- Closes the cable opening in the floor of a generator's switch cabinet, yet lets site crews push load cables up through it.
- The floor is 4 mm steel. Its opening is 320 x 110 mm with 20 mm corners; the opening's centre is the datum.
- Four terminals stand above it, at 35 and 105 mm to the left and right. Each takes cables with lugs up to 50 mm wide, already crimped on.
- One earth cable, 22 mm in diameter, stays in place for good, 140 mm to the left.
- Free floor round the opening: 190 mm to each side of the centre, and 80 mm to front and back.
- Cables must not chafe on the steel edge. Spray, dust and warmth.
- 120 a year.

Crews change the cables at every site, so glands would be slow, and a lug wouldn't pass them. A rubber sheet with slits opens for the lug and springs back against the cable. It screens the opening but doesn't seal it: a slit is 3 mm wide at rest and gapes wider beside a cable, so some spray and dust can still come up.

EPDM stands weather and warmth, and 3 mm is soft enough to part by hand. Each terminal has a slit 90 x 3 mm straight below it. A 50 mm lug goes through flat, and the slit stops 10 mm short of the steel at both ends, so rubber lies between cable and edge.

The earth cable has a round 22 mm hole that fits it closely.

The sheet is 360 x 140 mm with 20 mm corners. It laps the floor by 20 mm at the sides and 15 mm at front and back, which is enough to glue it down. It is cut flat from sheet and needs no mould.

The model, in CadQuery:

```python
"""Cable membrane. A rubber sheet with a slit under each pole, for the load cables."""

import cadquery as cq

POLE_X = [70 * (k - 1.5) for k in range(4)]  # N, L1, L2, L3
MEMBRANE_T = 3
EARTH_LEAD_X = -140

membrane = (
    cq.Workplane("XY")
    .box(360, 140, MEMBRANE_T, centered=(True, True, False))
    .edges("|Z")
    .fillet(20)
    .faces(">Z")
    .workplane(origin=(0, 0, MEMBRANE_T))
    .pushPoints([(x, 0) for x in POLE_X])
    .rect(3, 90)
    .cutThruAll()
    .pushPoints([(EARTH_LEAD_X, 0)])
    .hole(22)
)

result = membrane
```
